- Turns a piston rod's stroke along Z into a gripper finger's travel along Y; 180 cycles a minute, greased.
- Datum: the pivot axis, along X, at mid-width.
- Pivot: a fixed 2.97 mm hard shaft between cheeks 8.5 mm apart.
- Input: a 2 mm roller along X at y -10.5, moving 1.9 mm up and down from z 0. It crosses a 3.6 mm slot in a 7.5 mm rod. An identical lever, turned 180 degrees about the rod, works on the same roller in the same slot.
- Output: a 3.5 mm socket in the finger, open downward at z 7.9, which must move 1.6 mm either way from y 0.
- On the way up: a window 4.5 mm wide in X and 7.5 mm long, z 5.2 to 7.7.
- Load: 70 N at the roller.
- Needed: 20,000 a year.

The strokes fix the arms. A roller moving 1.9 mm at 10.5 mm swings the lever 10.3 degrees, and 1.6 mm at the socket then takes an outer arm of 1.6 / sin 10.3 = 9 mm.

Fork, hub and ball point three ways, so the lever is metal injection moulded in 420 stainless and hardened. Only bore and ball are ground.

Both levers must fit one 3.6 mm slot. Beyond 5.6 mm from the pivot the arm is cut to 1.5 mm thick, all on one side of the middle, and the twin lies beside it with 0.2 mm between. The fork's slot is 2.12 mm, left as sintered.

The ball carries 70 x 10.5 / 9 = 82 N. Its arm is a cone, 3.3 mm where it leaves the hub and 2.2 mm at the neck, which keeps bending at 140 MPa or less. The ball's top is cut flat. Bosses make the hub 8.3 mm wide, so the cheeks centre it.

The model, in FreeCAD:

```python
"""Lever. With stock: the moulding, before its bore and ball are ground."""

import math

import FreeCAD as App
import Part
from FreeCAD import Vector

LEAD_IN = 0.3  # chamfer where one piece enters another
EDGE = 0.2  # broken edge
SLOT_W = 8.5
SHAFT_HOLE = 3
SHAFT_Y = 10.5
SOCKET_D = 3.5
LEVER_OUT = 9  # shorter than the inner arm, which makes up for the seals' drag and the linkage's friction
LEVER_BALL_D, LEVER_BALL_TOP = SOCKET_D - 0.04, 1.2
NECK_D, ARM_ROOT_D, ARM_ROOT_Z = 2.2, 3.6, 2
HUB_D, HUB_W, BOSS_D, BOSS_W = 6.4, 4.4, 5.4, SLOT_W - 0.2
WEB_W, WEB_END = 3.2, 5.6
FORK_GAP, FORK_H, FORK_PAST, FORK_BACK, FORK_R = 0.2, 4.8, 1.7, 0.5, 0.5
ROLLER_D = 2
FORK_SLOT = ROLLER_D + 0.12  # as sintered


def turned(outline):
    """A solid of revolution about Z through (radius, z) corners."""
    points = [Vector(r, 0, z) for r, z in outline]
    face = Part.Face(Part.makePolygon(points + points[:1]))
    return face.revolve(Vector(0, 0, 0), Vector(0, 0, 1), 360)


def through_hole(d, length, mouth):
    """A hole down from z = 0, chamfered at both ends."""
    return turned([(0, 0), (d / 2 + mouth, 0), (d / 2, -mouth), (d / 2, mouth - length), (d / 2 + mouth, -length), (0, -length)])


def cylinder_x(d, width):
    """A cylinder along X, centred on the origin."""
    return Part.makeCylinder(d / 2, width, Vector(-width / 2, 0, 0), Vector(1, 0, 0))


stock = 0.0

tip = SHAFT_Y + FORK_PAST
neck_z = LEVER_OUT - math.sqrt(LEVER_BALL_D**2 - NECK_D**2) / 2 + EDGE

# inner arm, with the fork's slot open at the tip
slot_y = -tip + FORK_PAST + FORK_BACK  # centre of the slot's round end
slot_r = FORK_SLOT / 2
arm = [
    (slot_y, -slot_r),
    (-tip, -slot_r),
    (-tip, -FORK_H / 2),
    (0, -HUB_D / 2 + EDGE),
    (0, HUB_D / 2 - EDGE),
    (-tip, FORK_H / 2),
    (-tip, slot_r),
    (slot_y, slot_r),
]
points = [Vector(-WEB_W / 2, y, z) for y, z in arm]
slot_end = Part.Arc(points[-1], Vector(-WEB_W / 2, slot_y + slot_r, 0), points[0]).toShape()
profile = Part.Wire(Part.makePolygon(points).Edges + [slot_end])
lever = Part.Face(profile).extrude(Vector(WEB_W, 0, 0))
corners = [e for e in lever.Edges if abs(e.CenterOfMass.y + tip) < 1e-4 and abs(e.Length - WEB_W) < 1e-4]
lever = lever.makeFillet(FORK_R, corners)

# halved, so that the two forks lie side by side in the rod
lever = lever.cut(Part.makeBox(WEB_W, tip, HUB_D, Vector(FORK_GAP / 2 - WEB_W, -WEB_END - tip, -HUB_D / 2)))

hub = cylinder_x(HUB_D, HUB_W)
boss = cylinder_x(BOSS_D, BOSS_W)  # centres the lever between the cheeks
lever = lever.multiFuse([hub, boss]).removeSplitter()
lever = lever.makeChamfer(LEAD_IN, [e for e in lever.Edges if abs(e.CenterOfMass.x) > BOSS_W / 2 - EDGE])

# outer arm
outer_arm = Part.makeCone(ARM_ROOT_D / 2, NECK_D / 2, neck_z - ARM_ROOT_Z, Vector(0, 0, ARM_ROOT_Z))
ball_r = LEVER_BALL_D / 2 + stock
ball_top = math.degrees(math.asin(LEVER_BALL_TOP / ball_r))  # latitude of the flat
ball = Part.makeSphere(ball_r, Vector(0, 0, LEVER_OUT), Vector(0, 0, 1), -90, ball_top, 360)
lever = lever.multiFuse([outer_arm, ball]).removeSplitter()

bore = through_hole(SHAFT_HOLE - 2 * stock, BOSS_W, LEAD_IN + stock)
bore.Placement = App.Placement(Vector(BOSS_W / 2, 0, 0), App.Rotation(Vector(0, 1, 0), 90))
lever = lever.cut(bore)

result = lever
Part.show(result)
```
